Design the rigid ring that joins a soft gripper's silicone cup to its stem. Datum: the cup's top face, z = 0, on the gripper's axis.

- Cup: 66 mm across. A bead at radius 29 to 30.7 stands 2.5 mm high and must be pressed down 0.3 mm. Tabs at ±x, 13 mm wide and 6.5 mm high, set its angle.
- Clamping ring inside: skirt radius 28.85, dome top at z = 12.6. Four 6.4 mm posts, at radius 25 on the x and y axes, must stop at z = 14; 2.9 mm tapping screws pull them up. A 19 mm nipple and two 4 mm pegs (y = ±16.5) pass upward.
- Stem: flat face at z = 17. Four M6 screws on a 50 mm circle at 45°, 4.2 kN each, reach down 7.8 mm. Tapping-screw heads may stand 1.2 mm proud.
- Rim seal on top: 61 mm raised face, land 1 mm lower, groove 1.4 mm wide, its floor 2.5 mm below that face.
- 100 N sideways; wash-down; 3,000 a year.

The housing is a cap, open below, with a 3 mm deck whose underside at z = 14 is the stop for the posts. I mould it in food-contact PA6-GF30.

Threads in plastic would creep under 4.2 kN and wear with repeated changes. The mould therefore closes round four stainless M6 × 8 inserts, flush with the top, in 13 mm bosses.

A ledge at z = 2.2 presses the 2.5 mm bead by 0.3 mm, and the bore outside it, radius 30.85, stops the bead from spreading. One core forms ledge, bore and deck underside, so no parting line affects the squeeze. Two notches with 0.15 mm of play take the tabs; a cup turned wrong holds the housing off.

The tapping screws sit in 1.2 mm counterbores, which leaves their 2.4 mm heads 1.2 mm proud. The gate is in the middle of the deck, where drilling the 19.4 mm nipple hole removes it.

CAD program (FreeCAD, mm):

```python
"""Housing."""

import math

import FreeCAD as App
import Part
from FreeCAD import Vector

RIM_R = 33
HOUSING_H = 17
BOLT_R = 25  # ISO 9409-1-50-4-M6; the gripper's own screws lie on the same circle
BOLT_ANGLES = (45, 135, 225, 315)
DRAFT = 0.6  # of moulded walls, the housing's outside among them
FIT = 0.15  # play a side between moulded pieces
LEAD_IN = 0.4
SEAL_R = 30.5  # the raised face that the seal is stretched round
SEAL_SEAT = 1  # from that face down to the land under the seal
GROOVE_DEPTH, GROOVE_W, GROOVE_LEAN = 2.5, 1.4, 8  # takes the seal's leg, so that its crown has a tall section to give in
EDGE_R = 0.5
ORING_BORE = 19
LIP_R = 29
BEAD_W, BEAD_H, BEAD_SQUEEZE = 1.7, 2.5, 0.3  # stands on the lip and hooks behind the housing's wall
TAB_W, TAB_H, TAB_LEAN = 13, 4, 10  # two tabs on the bead clock the fingers; turned wrong, they hold the housing off by their height
SKIRT_R = LIP_R - FIT
NIPPLE_D = ORING_BORE
KEY_D = 4
KEY_R = 16.5
POST_ANGLES = (0, 90, 180, 270)
DECK_T = 3
DECK_Z = HOUSING_H - DECK_T
HOUSING_EDGE_R, HOUSING_CORNER, HOUSING_BLEND = 0.5, 1, 0.8
BORE_R, LEDGE_R, LEDGE_Z = LIP_R + BEAD_W + FIT, SKIRT_R + FIT, BEAD_H - BEAD_SQUEEZE
NIPPLE_HOLE_D = NIPPLE_D + 0.4
INSERT_D, INSERT_L, INSERT_BOSS_D = 9, 8, 13
INSERT_WAIST_D, INSERT_WAIST_L = 7.8, 2
TAPPING_HOLE_D, TAPPING_SEAT_D, TAPPING_SEAT_DEPTH = 3.3, 6.2, 1.2
BOLTS, POSTS = ([(BOLT_R * math.cos(math.radians(a)), BOLT_R * math.sin(math.radians(a))) for a in angles] for angles in (BOLT_ANGLES, POST_ANGLES))
KEYS = [(0, -KEY_R), (0, KEY_R)]
ORIGIN, UP, DOWN = Vector(0, 0, 0), Vector(0, 0, 1), Vector(0, 0, -1)


def slope(degrees):
    return math.tan(math.radians(degrees))


def at_height(edges, z):
    """The edges that lie level at height z."""
    return [e for e in edges if all(abs(p.z - z) < 1e-4 for p in e.discretize(5))]


def turned(*points):
    """The solid of revolution about z whose section has these (radius, height) corners."""
    corners = [Vector(r, 0, z) for r, z in points]
    return Part.Face(Part.makePolygon(corners + corners[:1])).revolve(ORIGIN, UP, 360)


def led_hole(d, depth, lead):
    """A hole that hangs from z = 0, with a lead-in chamfer at its mouth."""
    return turned((0, 0), (0, -depth), (d / 2, -depth), (d / 2, -lead), (d / 2 + lead, 0))


def from_below(hole, points, z):
    """Copies of a hanging hole that go up from height z."""
    upturned = hole.rotated(ORIGIN, Vector(1, 0, 0), 180)
    return [upturned.translated(Vector(x, y, z)) for x, y in points]


def seal_room():
    """The land and groove for a rim seal, round a raised face at z = 0."""
    mouth = SEAL_R + GROOVE_W
    floor = [(SEAL_R, -GROOVE_DEPTH), (mouth - (GROOVE_DEPTH - SEAL_SEAT) * slope(GROOVE_LEAN), -GROOVE_DEPTH)]
    room = turned(*floor, (mouth, -SEAL_SEAT), (RIM_R + 1, -SEAL_SEAT), (RIM_R + 1, 0), (SEAL_R, 0))
    return room.makeFillet(EDGE_R / 2, at_height(room.Edges, -GROOVE_DEPTH))


def tab_outline(play):
    """A tab as seen along x, standing on the lip at z = 0; with play, its notch in the housing."""
    half, top = TAB_W / 2 + play, BEAD_H + TAB_H + play
    half_top = half - top * slope(TAB_LEAN)
    return Part.Face(Part.makePolygon([
        Vector(0, -half, 0),
        Vector(0, half, 0),
        Vector(0, half_top, top),
        Vector(0, -half_top, top),
        Vector(0, -half, 0),
    ]))


def housing_hollow():
    """The housing's inside, open below: a bore and ledge for the bead, notches for its tabs, and room for the dome under four bosses."""
    wall = turned(
        (LEDGE_R, LEDGE_Z),
        (RIM_R, LEDGE_Z),
        (RIM_R, HOUSING_H),
        (0, HOUSING_H),
        (0, DECK_Z),
        (LEDGE_R - (DECK_Z - LEDGE_Z) * slope(DRAFT), DECK_Z),
    )
    # Turned into place about z, so that the seam of each boss is buried in the wall
    boss = Part.makeCone(
        INSERT_BOSS_D / 2,
        INSERT_BOSS_D / 2 + INSERT_L * slope(DRAFT),
        INSERT_L,
        Vector(BOLT_R, 0, HOUSING_H - INSERT_L),
    )
    wall = wall.multiFuse([boss.rotated(ORIGIN, UP, a) for a in BOLT_ANGLES]).removeSplitter()
    corners = [e for e in wall.Edges if HOUSING_H - INSERT_L + 1 < e.CenterOfMass.z < DECK_Z - 1]
    wall = wall.makeFillet(HOUSING_CORNER, corners)
    wall = wall.makeFillet(HOUSING_BLEND, at_height(wall.Edges, DECK_Z))
    reach = RIM_R + 1
    notch = tab_outline(FIT).translated(Vector(-reach, 0, 0)).extrude(Vector(2 * reach, 0, 0))
    wall = wall.cut(notch)

    top = DECK_Z + DECK_T / 2
    bore = turned((0, 0), (BORE_R + LEAD_IN, 0), (BORE_R, LEAD_IN), (BORE_R - top * slope(DRAFT), top), (0, top))
    return bore.cut(wall).removeSplitter()


def housing_solid():
    """Before it is hollowed: the top has the seal's groove, and the holes for the tapping screws."""
    housing = Part.makeCone(RIM_R, RIM_R - HOUSING_H * slope(DRAFT), HOUSING_H)
    housing = housing.makeFillet(HOUSING_EDGE_R, at_height(housing.Edges, 0))
    housing = housing.cut(seal_room().translated(Vector(0, 0, HOUSING_H)))
    for x, y in POSTS:
        place = Vector(x, y, HOUSING_H)
        hole = Part.makeCylinder(TAPPING_HOLE_D / 2, DECK_T, place, DOWN)
        seat = Part.makeCylinder(TAPPING_SEAT_D / 2, TAPPING_SEAT_DEPTH, place, DOWN)
        housing = housing.cut(hole.fuse(seat))
    return housing


def peg_holes():
    """Through the housing's deck, led in from below."""
    return from_below(led_hole(KEY_D + 2 * FIT, DECK_T, LEAD_IN), KEYS, DECK_Z)


def insert_blank():
    # Hangs from z = 0. Its two collars are knurled; the teeth are not drawn
    collar = (INSERT_L - INSERT_WAIST_L) / 2
    waist = Part.makeCylinder(INSERT_WAIST_D / 2, INSERT_L, ORIGIN, DOWN)
    collars = [Part.makeCylinder(INSERT_D / 2, collar, Vector(0, 0, z), DOWN) for z in (0, collar - INSERT_L)]
    return waist.multiFuse(collars).removeSplitter()


housing = housing_solid().cut(housing_hollow())
for hole in peg_holes():
    housing = housing.cut(hole)
for x, y in BOLTS:
    housing = housing.cut(insert_blank().translated(Vector(x, y, HOUSING_H)))
for hole in from_below(led_hole(NIPPLE_HOLE_D, DECK_T, LEAD_IN), [(0, 0)], DECK_Z):
    housing = housing.cut(hole)

result = housing.removeSplitter()
Part.show(result)
```
